Design the fitting that holds the top of the front right landing leg under a side beam of a spraying drone.

- Datum: the point on the beam's flat underside where the leg's axis meets it.
- Beam: 25.4 mm wide, falling 9° toward the front. Two M6 screws come down through it, 35 mm ahead of and behind the datum, and reach 8 mm below the underside. A third, at the datum, carries its own 10 mm hexagon nut there.
- Leg: aluminium tube of 25.4 mm. From square to the beam it leans 29° forward and 8° outward. It has a 4.5 mm cross hole 36 mm from its end, square to the plane of the leg hoop.
- Load: 600 N upward at the foot, which lies 460 mm below the datum, 63 mm outboard and up to 45 mm ahead.
- The leg must come off with hand tools.
- Outdoors, with mud and farm chemicals; 20,000 a year.

The foot load makes 38 N m outward and up to 27 N m fore and aft, so the tube needs a long grip and the beam a long foot. Die-cast A380 gives both in one piece.

The die opens along the leg, so barrel and bore get their draft there and the slanting flange needs no slide. The bore is then cut to 25.5 mm. The tube enters 50 mm and stops on a ledge 18 mm from the beam, clear of the middle nut, which sits in the hollow above.

The flange is 90 mm long and 7 mm thick, tapped M6 at both screws. Across the narrow beam, 38 N m over 12.5 mm pulls each screw with about 1.5 kN, which M6 bears easily. Two fins in the plane of the hoop tie barrel to flange.

The barrel tapers to 33 mm at its mouth, which leaves 3.7 mm of wall. A cross screw between two flats keeps the leg in.

The model, in CadQuery:

```python
"""Front right leg socket."""

import math
import cadquery as cq

DRAFT = 1.0
LEAST_DRAFT = 0.6
CLEAR = {3: 3.4, 4: 4.5, 5: 5.5, 6: 6.6, 8: 8.2}
BEAM_AT = (163.5, -87, 526)
BEAM_SLOPE = 9
BEAM_H = 50.8
SOCKET_ALONG, BEAM_BOLTS = 177, (-35, 35)
LEG_D = 25.4
LEG_SPLAY = 8
LEG_CORNERS = [(-385, 135), (-325, LEG_D / 2), (-230, LEG_D / 2), (-165, 62), (5, 62), (70, LEG_D / 2), (165, LEG_D / 2), (208, 135)]
SOCKET_FLANGE, SOCKET_D, SOCKET_L, SOCKET_SEAT, SOCKET_BOLT = (25, 90, 7), 33, 68, 18, 54
SOCKET_FLAT = 15.8


def tan(angle):
    return math.tan(math.radians(angle))


def beam_place():
    return cq.Location(BEAM_AT) * cq.Location((0, 0, 0), (1, 0, 0), -BEAM_SLOPE)


def hoop_place():
    """The hoop's plane: x forward along the beam's underside, y up."""
    splay = cq.Location((0, 0, -BEAM_H / 2), (0, 1, 0), -LEG_SPLAY)
    return beam_place() * splay * cq.Location(cq.Plane.named("YZ"))


def socket_place():
    """Where a leg's axis meets the beam: z down the leg, x square to the hoop."""
    plane = cq.Plane(hoop_place())
    y, z = LEG_CORNERS[-1]
    x = (plane.origin - cq.Vector(0, y, z)).dot(plane.zDir) / plane.zDir.x
    top, knee = cq.Vector(SOCKET_ALONG, 0, 0), plane.toLocalCoords(cq.Vector(x, y, z))
    return hoop_place() * cq.Location(cq.Plane(top, cq.Vector(0, 0, 1), knee - top))


DRILL_POINT = tan(31)


def section(corners):
    """Half a section as (radius, z), revolved about z."""
    return cq.Workplane("XZ").polyline(corners).close().revolve(360, (0, 0), (0, 1))


def socket_flange():
    """The beam's underside as a leg socket sees it, z down."""
    underside = cq.Location((0, SOCKET_ALONG, -BEAM_H / 2), (0, 1, 0), 180)
    return cq.Plane(socket_place().inverse * beam_place() * underside)


face, (w, h, t), r = socket_flange(), SOCKET_FLANGE, LEG_D / 2
under = face.toLocalCoords(cq.Vector(0, 0, t / face.zDir.z))


def plan(inset):
    half = [(w / 2 - inset, inset - h / 2), (SOCKET_D / 2 + 4 - inset, -10), (SOCKET_D / 2 + 4 - inset, 10), (w / 2 - inset, h / 2 - inset)]
    corners = half + [(-x, -y) for x, y in half]
    return (
        cq.Sketch()
        .polygon(corners + corners[:1])
        .vertices("not(<Y or >Y)")
        .fillet(20)
        .reset()
        .vertices("<Y or >Y")
        .fillet(6)
        .reset()
    )


# Tube and ribs, trimmed just inside the flange
socket = cq.Workplane("XY", origin=(0, 0, -18)).circle((SOCKET_D + 3) / 2).extrude(SOCKET_L + 18, taper=DRAFT)
ribs = (
    cq.Workplane("XY", origin=(0, 0, -14))
    .rect(5, 48)
    .workplane(offset=SOCKET_L - 6 + 14)
    .rect(2.6, SOCKET_D - 2)
    .loft()
)
below_beam = cq.Workplane(face).workplane(offset=1).rect(200, 200).extrude(200)
socket = socket.union(ribs).intersect(below_beam)

# Flange
flange = cq.Workplane(face).placeSketch(plan(0), plan(0.4).moved(cq.Location(under))).loft()
socket = socket.union(flange)

# Cast bore
socket = socket.cut(section([(0, -25), (r + 1.5, -25), (r + 0.3, SOCKET_SEAT - 3), (r - 3, SOCKET_SEAT - 3), (r - 2.7, SOCKET_SEAT), (r - 1.2, SOCKET_SEAT), (r - 0.3, SOCKET_L), (0, SOCKET_L)]))

# Flats for the leg bolt
flat = SOCKET_FLAT + 3 - (SOCKET_L - SOCKET_BOLT) * tan(LEAST_DRAFT)
flats = (
    cq.Workplane(cq.Plane((0, 0, SOCKET_L), (1, 0, 0), (0, 0, -1)))
    .pushPoints([(-flat, 0), (flat, 0)])
    .rect(6, 20)
    .extrude(SOCKET_L - SOCKET_BOLT + 7, taper=LEAST_DRAFT)
)
socket = socket.cut(flats)

# Machined bore and bolt holes
socket = socket.cut(section([(0, SOCKET_SEAT - (r + 0.05) * DRILL_POINT), (r + 0.05, SOCKET_SEAT), (r + 0.05, SOCKET_L), (0, SOCKET_L)]))
beam_holes = cq.Workplane(face).pushPoints([(0, y) for y in BEAM_BOLTS]).circle(6 / 2).extrude(t + 0.5)
leg_hole = cq.Workplane("YZ").center(0, SOCKET_BOLT).circle(CLEAR[4] / 2).extrude(SOCKET_D, both=True)
socket = socket.cut(beam_holes).cut(leg_hole)

result = socket
```
